With a full water tank behind its wheels, a floor robot tends to lift its nose when it speeds up, so three equal weights, stacked, are to add at least 100 g in the front left of the frame. Measured forward and left from the robot's centre, two bosses for 2.9 mm screws stand at 86 and 110 mm and at 102 and 95 mm; the space runs from 67 to 122 mm forward and from 84 mm left out to a round wall of 158.5 mm radius about the centre. Splashes are possible, and 150,000 weights are needed a year.

Steel gives the most weight for the money, and a flat plate is blanked and pierced in one stroke. Zinc keeps the rust off.

Each plate is 36 x 38 mm and 4 mm thick. About 12.3 cm² × 0.4 cm × 7.85 g/cm³ is 39 g, so three weigh 116 g. One 12 mm block could not be pierced with such small holes; in 4 mm sheet, a 4 mm hole is as wide as the sheet is thick, which a punch stands. It also leaves the 2.9 mm screws 1.1 mm of play to line up three plates.

One corner is cut off by 14 mm. Left whole, it would lie 166 mm from the robot's centre, beyond the wall. The other corners are rounded by 4 mm.

CAD program (CadQuery, mm):

```python
"""Ballast plate. It keeps the caster down when the robot speeds up with a full tank."""

import cadquery as cq

BALLAST, BALLAST_THICK, BALLAST_SCREWS = (76, 112, 84, 122), 4, [(86, 110), (102, 95)]

x0, x1, y0, y1 = BALLAST

plate = (
    cq.Workplane("XY")
    .polyline([(x0, y0), (x1, y0), (x1, y1 - 14), (x1 - 14, y1), (x0, y1)])
    .close()
    .extrude(BALLAST_THICK)
    .edges("|Z")
    .fillet(4)
    .faces(">Z")
    .workplane(origin=(0, 0, 0))
    .pushPoints(BALLAST_SCREWS)
    .hole(4)
)

result = plate
```
